- Connects two 2 mm shaft ends in a small boat's drive, which may lie up to 0.5 mm out of line.
- Datum: the shoulder of the driven side, 4.5 mm in diameter; distances in mm toward the gearbox.
- Driven shaft: a spigot from 0 to 5, with a cross pin at 3.
- Driving shaft: starts at 8.5, with a cross pin at 10.5.
- Both pins are 1 mm in diameter and 4 mm long, pressed through the shafts, and can be fitted last.
- The gearbox wall is at 13.6. This part may touch neither wall nor shoulder.
- It carries 7.7 mN·m at most, at up to 3,900 rpm, and holds the shafts together when the propeller is pulled.
- Splashed now and then, never oiled. Ten a year are needed.

A rigid sleeve would force the shafts into line and load their bearings, so this one is loose. Its bore is 2.3 mm on 2 mm shafts, with 4.5 mm of each shaft inside. Each end can then swivel by atan(0.3 / 4.5) = 3.8 degrees. Over the 7.5 mm between the pins that makes up for 0.5 mm of offset.

The pins turn it and hold it endways, through 1.3 mm cross holes that let them tilt. At worst each end of a pin presses with about 2.5 N on 0.85 mm² of wall, or 3 MPa. Acetal bears that easily, and it slides on metal without oil.

The link is 4.5 mm in diameter, as wide as the shoulder, so the 4 mm pins stay within it. At 12.5 mm long it leaves about 0.5 mm free at each end. It is turned and drilled from rod, then cross-drilled in a jig.

The model, in CadQuery:

```python
"""Coupling link. z runs toward the gearbox from the link's own end, which lies 0.5 mm from the shoulder."""

import cadquery as cq

END_CHAMFER, EDGE_BREAK = 0.3, 0.2  # lead-in at the bore's mouths; outer edge at the gearbox end
LINK_D = 4.5
LINK_BORE = 2.3
LINK_L = 12.5
LINK_GRIP = 4.5
LINK_PIN_IN = 2
LINK_HOLE_D = 1.3
LINK_PINS = [LINK_GRIP - LINK_PIN_IN, LINK_L - LINK_GRIP + LINK_PIN_IN]  # along the link


def bore(d, low, high, lead_in=END_CHAMFER):
    """A hole along z with a lead-in at each mouth."""
    r, c = d / 2, lead_in
    return (
        cq.Workplane("XZ")
        .polyline([(0, low), (r + c, low), (r, low + c), (r, high - c), (r + c, high), (0, high)])
        .close()
        .revolve(360, (0, 0, 0), (0, 1, 0))
    )


def cross_holes(d, heights):
    """Sketch of holes along x, through the axis."""
    return cq.Workplane("YZ").pushPoints([(0, z) for z in heights]).circle(d / 2)


link = (
    cq.Workplane("XY")
    .circle(LINK_D / 2)
    .extrude(LINK_L)
    .faces(">Z")
    .edges()
    .chamfer(EDGE_BREAK)
    .cut(bore(LINK_BORE, 0, LINK_L))
    .cut(cross_holes(LINK_HOLE_D, LINK_PINS).extrude(LINK_D, both=True))
)

result = link
```
